This surface rolls a small aircraft. It hangs in a bay at the back of the left wing, and 5,000 are made a year.

Datum: the hinge line, in the wing's chord plane, at the middle of the bay; distances aft and up in mm.

- Bay 236 long, measured across the aircraft, with ends that run straight fore and aft. The hinge line is not square to them: it runs 7.5 degrees forward toward the wing tip. The wing's bevelled edge ends 0.7 ahead of the hinge line and leans away from it by 12 degrees above and 22 below.
- Faces continue the wing's: 12 thick at the datum, ending 45 aft.
- Travel 21 degrees each way.
- The hinge is a film 210 long, 14 wide and 0.05 thick, centred on the hinge line; half of it belongs in this piece.
- A control horn sits below at mid-length: flange 18 x 12, from 7 to 25 aft, and a tang 5 x 1.2, from 12 to 17 aft. The tang comes through to a 9 mm button on top.
- Air loads it with 0.036 Nm about the hinge; the horn's rod pulls 2.3 N.

A moment of 0.036 Nm is small, and low weight behind the hinge matters more, so the surface is bead foam, steam moulded and parted in the chord plane. It is 230 mm long, which leaves 3 mm at each end of the bay.

The front edge comes to a ridge in the chord plane, 0.7 mm behind the hinge line. It slopes back by 12 degrees above and 22 below, like the wing's edge. Together the upper faces open 24 degrees, enough for 21 degrees up; below there are 44.

The film goes into a slit 0.4 mm wide, sawn after moulding and reaching 7.3 mm behind the hinge line. Glued on both faces, it is loaded in shear.

The horn gets a flat seat below, a slot right through and a round seat on top. Between the two seats 8.2 mm of foam remains, gripped by flange and button. The trailing edge is 3 mm thick, so that the beads fill it.

CAD program (CadQuery, mm):

```python
"""Aileron left. X runs to the left wing tip, Y aft, Z up, from the aircraft's centreline, level with the wing root's leading edge.
The brief's datum, the middle of the hinge line, lies at (203, 109.4, 0)."""

import math
import cadquery as cq

DRAFT = 1
FIT = 0.1
ROOT_X = 39.2
ROOT_CHORD = 176
LEAD_SWEEP, TRAIL_SWEEP = 5, 7.5
WING_THICK, WING_CAMBER = 0.11, 0.02
TRAIL_EDGE = 3  # the least wall of moulded foam
AILERON_X = (88, 318)
AILERON_CHORD = 45
HINGE_GAP, HINGE_BEVEL, UNDER_BEVEL = 1.4, 12, 22
HINGE_STRIP_L = 210
STRIP_W = 14
HINGE_SLIT, HINGE_SLIT_DEEP, HINGE_SLIT_R = 0.4, STRIP_W / 2 + 0.3, 12  # width, depth from the hinge line, radius of its run-out
HORN_X = 203
HORN_T = 1.2
HORN_FLANGE = (7, 25, 12)
TANG = (12, 17)
BUTTON_D = 9
AILERON_SEATS = (-2.4, 5.8)
SIDES = (1, -1)


def tan(degrees):
    return math.tan(math.radians(degrees))


def lead(x):
    return (x - ROOT_X) * tan(LEAD_SWEEP)


def trail(x):
    return ROOT_CHORD - (x - ROOT_X) * tan(TRAIL_SWEEP)


def wing_section(x):
    """A NACA four-digit section with a blunt trailing edge."""
    nose, chord = lead(x), trail(x) - lead(x)

    def point(u, way):
        s = 0.01 * u + 0.99 * u * u
        half = 5 * WING_THICK * chord * (0.2969 * u - 0.126 * u ** 2 - 0.3516 * u ** 4 + 0.2843 * u ** 6 - 0.1036 * u ** 8) + TRAIL_EDGE / 2 * s
        mean = WING_CAMBER * chord * (1 - ((s - 0.4) / (0.4 if s < 0.4 else 0.6)) ** 2)
        return cq.Vector(x, nose + s * chord, mean + way * half)

    upper, lower = [
        cq.Edge.makeSpline([point(k / 14, way) for k in range(15)], parameters=list(range(15)))
        for way in SIDES
    ]
    return cq.Wire.assembleEdges([upper, lower, cq.Edge.makeLine(upper.endPoint(), lower.endPoint())])


def wing_panel(x0, x1):
    return cq.Workplane(obj=cq.Solid.makeLoft([wing_section(x0), wing_section(x1)], True))


HINGE_ORIGIN = (HORN_X, trail(HORN_X) - AILERON_CHORD, 0)
AILERON_HINGE = cq.Workplane("XY", origin=HINGE_ORIGIN).transformed(rotate=(0, 0, -TRAIL_SWEEP))


def hinge_room():
    """All that lies aft of the bevelled face on the moving side of the hinge line."""
    gap = HINGE_GAP / 2
    profile = [(gap + 12 * tan(UNDER_BEVEL), -12), (gap, 0), (gap + 16 * tan(HINGE_BEVEL), 16), (80, 16), (80, -12)]
    return (
        cq.Workplane("YZ", origin=HINGE_ORIGIN)
        .transformed(rotate=(0, -TRAIL_SWEEP, 0))
        .polyline(profile).close()
        .extrude(160, both=True)
    )


def outline():
    """The aileron's ends, true at height 0, leaning inward above and below by the draft."""
    x0, x1 = AILERON_X
    top, bottom = 15 * tan(DRAFT), 11 * tan(DRAFT)
    return (
        cq.Workplane("XZ")
        .polyline([(x0, 0), (x0 + top, 15), (x1 - top, 15), (x1, 0), (x1 - bottom, -11), (x0 + bottom, -11)])
        .close()
        .extrude(-200)
    )


def hinge_slit():
    """The slit that takes one half of a hinge strip."""
    return (
        AILERON_HINGE.transformed(offset=(0, HINGE_SLIT_DEEP - HINGE_SLIT_R, 0))
        .slot2D(HINGE_STRIP_L + 2 * HINGE_SLIT_R, 2 * HINGE_SLIT_R)
        .extrude(HINGE_SLIT / 2, both=True)
    )


def horn_seats():
    """The flat for a horn's flange, the slot for its tang and the flat for its button."""
    y0, y1, width = HORN_FLANGE
    low, high = AILERON_SEATS
    tang_y = sum(TANG) / 2
    flange = (
        AILERON_HINGE.transformed(offset=(0, (y0 + y1) / 2, low - 5))
        .rect(width + 2 * FIT, y1 - y0 + 2 * FIT)
        .extrude(5)
    )
    tang = (
        AILERON_HINGE.transformed(offset=(0, tang_y, low - 1))
        .rect(HORN_T + 2 * FIT, TANG[1] - TANG[0] + 2 * FIT)
        .extrude(13)
    )
    button = (
        AILERON_HINGE.transformed(offset=(0, tang_y, high))
        .circle(BUTTON_D / 2 + FIT)
        .extrude(5)
    )
    return flange, tang, button


def make_aileron_left():
    aileron = (
        wing_panel(AILERON_X[0] - 5, AILERON_X[1] + 5)
        .intersect(hinge_room())
        .intersect(outline())
        .cut(hinge_slit())
    )
    for seat in horn_seats():
        aileron = aileron.cut(seat)
    return aileron


result = make_aileron_left()
```
